On top of a cutting head's body, 106 x 105 mm, this part covers a gear and carries the motor that drives it. Measured from the gear's axis and the body's top, the gear is 70.7 mm across and reaches 15.5 mm high. The motor's axis must lie at (-16.3, -34.9), 38.5 mm away, for module 0.5 teeth, each thinned by 0.03 mm for backlash; it has a 10 mm pilot and two M3 threads 20 mm apart. An air cylinder's mount, 36 mm square, with M4 threads at (12.75, -12.75) and (-12.75, 12.75), stands on the axis, pulls up with 87 N and lets a 10 mm plunger through. The body spans x ±53 and y -50 to 55, and offers two 6 mm dowels at (-46, 10) and (46, -10), and M4 threads at x ±45, y -42 and 47. A home switch, M5 x 0.5, watches the gear from (-25.1, 14.5). The part's top also carries a circuit board, on two M3 screws that reach 5.4 mm in at (36.5, -31) and (36.5, 35), and a cable clip with a 7 mm long M4 stud at (-8, 42). The part must lift off for service. 120 a year.

The teeth set the accuracy: the motor's pilot must lie true to the body's dowels. Both are therefore reamed in one set-up, in a cover milled from solid 6061-T6. The dowel holes are 6.04 mm, so the cover slips off by hand.

The block is 23 mm high with a pocket 17 deep, which leaves 1.5 mm over the gear and a 6 mm roof. The pocket's radius of 38 mm clears the teeth by 2.6, and a slot beside it makes room for the pinion.

The cylinder pulls at the middle of the roof. As a clamped disc of 38 mm radius, holes neglected, it gives about 0.002 mm under 87 N, far less than the backlash. The motor's and mount's screws come from inside, with sunk heads that stay clear of the gear. The four corner screws are counterbored from above, and the home switch screws into the roof.

The part in FreeCAD (millimetres):

```python
"""Gear cover."""

import math
import FreeCAD as App
import Part
from FreeCAD import Vector

PITCH = {2.5: 0.45, 3: 0.5, 4: 0.7, 5: 0.8, 6: 1, 8: 1.25}
CLEAR = {2.5: 2.9, 3: 3.4, 4: 4.5, 5: 5.5, 6: 6.6, 8: 9}
COUNTERBORE = {3: 6.2, 4: 7.5, 5: 9.5}
SINK = 2.24  # ISO 10642 head, in thread diameters
LEAD_IN = 0.5
HEAD_W = 106
HEAD_Y = (-50, 55)
CAP_H = 23
CAP_ROOF = 6
HEAD_SCREWS, HEAD_DOWELS, DOWEL_D = [(x, y) for x in (-45, 45) for y in (-42, 47)], [(-46, 10), (46, -10)], 6
DOWEL_SLIP = 6.04  # the gear cover lifts off its dowels
MODULE = 0.5
WHEEL_TEETH = 140
PINION_TEETH = 14
GEAR_CENTRES, MOTOR_ANGLE, FLAG_R, FLAG_ANGLE = MODULE * (WHEEL_TEETH + PINION_TEETH) / 2, 245, 29, 150
C_MOTOR_SCREWS = 10
C_PILOT = 10
RAM_HOLES = 12.75
LOOM_Y = 42
LOOM_CLIP_X = -8
PCB_AT = (36.5, 2)
PCB_HOLES = [(0, -33), (0, 33)]
UP = Vector(0, 0, 1)
DOWN = Vector(0, 0, -1)


def length(span):
    return span[1] - span[0]


def polar(r, angle):
    return r * math.cos(math.radians(angle)), r * math.sin(math.radians(angle))


def level(spots, z):
    return [(x, y, z) for x, y in spots]


def block(xs, ys, zs, r):
    box = Part.makeBox(length(xs), length(ys), length(zs), Vector(xs[0], ys[0], zs[0]))
    uprights = [e for e in box.Edges if e.BoundBox.ZLength > length(zs) / 2]
    return box.makeFillet(r, uprights)


def slot(centre, spacing, width, height):
    x, y = centre
    a, r = spacing / 2, width / 2
    edges = [
        Part.LineSegment(Vector(x - a, y - r, 0), Vector(x + a, y - r, 0)).toShape(),
        Part.Arc(Vector(x + a, y - r, 0), Vector(x + a + r, y, 0), Vector(x + a, y + r, 0)).toShape(),
        Part.LineSegment(Vector(x + a, y + r, 0), Vector(x - a, y + r, 0)).toShape(),
        Part.Arc(Vector(x - a, y + r, 0), Vector(x - a - r, y, 0), Vector(x - a, y - r, 0)).toShape(),
    ]
    return Part.Face(Part.Wire(edges)).extrude(Vector(0, 0, height))


def turned(profile, points, way=UP):
    """A profile (radius, height) revolved about an axis through each point."""
    corners = [Vector(r, 0, z) for r, z in profile]
    face = Part.Face(Part.makePolygon(corners + corners[:1]))
    solid = face.revolve(Vector(0, 0, 0), UP, 360)
    turn = App.Rotation(UP, way)
    return [solid.transformed(App.Placement(Vector(*p), turn).toMatrix()) for p in points]


def drill(points, face, d, depth, mouth=0):
    """Holes into the face that looks along face; mouth is the diameter of a countersink or lead-in."""
    top = [(mouth / 2, 0), (d / 2, (d - mouth) / 2)] if mouth else [(d / 2, 0)]
    return turned([(0, 0), *top, (d / 2, -depth), (0, -depth)], points, face)


def clear(points, face, m, depth, sunk=False):
    return drill(points, face, CLEAR[m], depth, SINK * m if sunk else 0)


def tap(points, face, m, engaged):
    """Blind threads, tapped 1.6 pitches past the screw's tip and drilled two more."""
    depth, core = round(engaged + 1.6 * PITCH[m], 1), (m - PITCH[m]) / 2
    floor = depth + 2 * PITCH[m]
    return turned([(0, 0), (m / 2, 0), (m / 2, -depth), (core, -depth), (core, -floor), (0, -floor - 0.6 * core)], points, face)


C_MOTOR_AT, SENSOR_AT = polar(GEAR_CENTRES, MOTOR_ANGLE), polar(FLAG_R, FLAG_ANGLE)
C_SCREWS = [(C_MOTOR_AT[0] + s * C_MOTOR_SCREWS, C_MOTOR_AT[1]) for s in (-1, 1)]
MOUNT_SCREWS = [(s * RAM_HOLES, -s * RAM_HOLES) for s in (-1, 1)]
PCB_SCREWS = [(PCB_AT[0] + x, PCB_AT[1] + y) for x, y in PCB_HOLES]

room = CAP_H - CAP_ROOF
cover = block((-HEAD_W / 2, HEAD_W / 2), HEAD_Y, (0, CAP_H), 3)
pocket = Part.makeCylinder(MODULE * WHEEL_TEETH / 2 + 3, room)
pocket = pocket.fuse(slot(C_MOTOR_AT, 2 * C_MOTOR_SCREWS - 4, 18, room)).removeSplitter()
cover = cover.cut(pocket)
for holes in (
    drill([(0, 0, room)], DOWN, 18, CAP_ROOF),
    drill([(*C_MOTOR_AT, CAP_H)], UP, C_PILOT, CAP_ROOF, C_PILOT + 2 * LEAD_IN),
    clear(level(C_SCREWS, room), DOWN, 3, CAP_ROOF, sunk=True),
    clear(level(MOUNT_SCREWS, room), DOWN, 4, CAP_ROOF, sunk=True),
    clear(level(HEAD_SCREWS, CAP_H), UP, 4, CAP_H),
    drill(level(HEAD_SCREWS, CAP_H), UP, COUNTERBORE[4], 5),
    drill(level(HEAD_DOWELS, 0), DOWN, DOWEL_SLIP, 7, DOWEL_D + 2 * LEAD_IN),
    drill([(*SENSOR_AT, CAP_H)], UP, 5, CAP_ROOF),
    tap(level(PCB_SCREWS, CAP_H), UP, 3, 5.4),
    tap([(LOOM_CLIP_X, LOOM_Y, CAP_H)], UP, 4, 7),
):
    cover = cover.cut(holes)

result = cover.removeSplitter()
Part.show(result)
```
